In the head of a hand rivet gun a rocker is driven by a push rod, and the two need a swivelling connection at the rocker's heel.

The rocker has two arms, each 3.2 mm thick and 11.8 mm apart inside, with 11 mm eyes in line; it is 18.2 mm wide overall. The head's cheeks stand about 20 mm apart around it. The rod arrives square to the eyes' axis, midway between the arms. It ends in an M5 thread that reaches 4 mm past that axis. Its 45° shoulder grows from 5 mm diameter at 3.75 mm before the axis to 6.5 mm at 4.5 mm, and must seat, because it brings the thrust of 6 kN. In the other direction the rod pulls with 1.2 kN.

The rocker swings about 30° at each squeeze. Some grease, some dust. We build 50,000 tools a year with one each.

A plain round bar across the two eyes is enough: 10.85 mm in diameter, so that it still turns after hardening without grinding, and 18.2 mm long, flush with the rocker. The head's cheeks keep it from wandering out, so it needs no clip.

The rod screws into an M5 hole tapped right through. A 90° countersink, about 8.3 mm wide at the surface, takes the rod's shoulder, so that the thrust bypasses the thread.

The hole sits where bending is greatest. 3 kN at each eye x 5.7 mm is 17 N m, and on the 38 mm³ that remain that makes about 450 MPa, too much for a mild steel. I use 42CrMo4, hardened, which yields above 900 MPa. The blank is cut off and squared on a header, then drilled, countersunk and tapped in a jig before hardening. Its ends have 0.4 mm chamfers to lead it into the eyes.

CAD program (FreeCAD, mm):

```python
"""Heel trunnion. Tapped across; the rod's shoulder seats in the countersink."""

import FreeCAD as App
import Part
from FreeCAD import Vector

PLAY = 0.15  # comes off the bar's diameter, as it is hardened and not ground
TRUNNION_D = 11
ROD_D = 6.5
ROD_SEAT = 4.5
ROD_THREAD = 5
ROCKER_W = 18.2

r = TRUNNION_D / 2
trunnion = Part.makeCylinder((TRUNNION_D - PLAY) / 2, ROCKER_W, Vector(0, 0, -ROCKER_W / 2))
rims = [e for e in trunnion.Edges if isinstance(e.Curve, Part.Circle)]
trunnion = trunnion.makeChamfer(0.4, rims)

csk_r = ROD_D / 2 + r - ROD_SEAT
hole = Part.makeCylinder(ROD_THREAD / 2, TRUNNION_D, Vector(r, 0, 0), Vector(-1, 0, 0))
# 90 degree countersink, as deep as its radius
csk = Part.makeCone(csk_r, 0, csk_r, Vector(r, 0, 0), Vector(-1, 0, 0))
trunnion = trunnion.cut(hole.fuse(csk))

result = trunnion
Part.show(result)
```
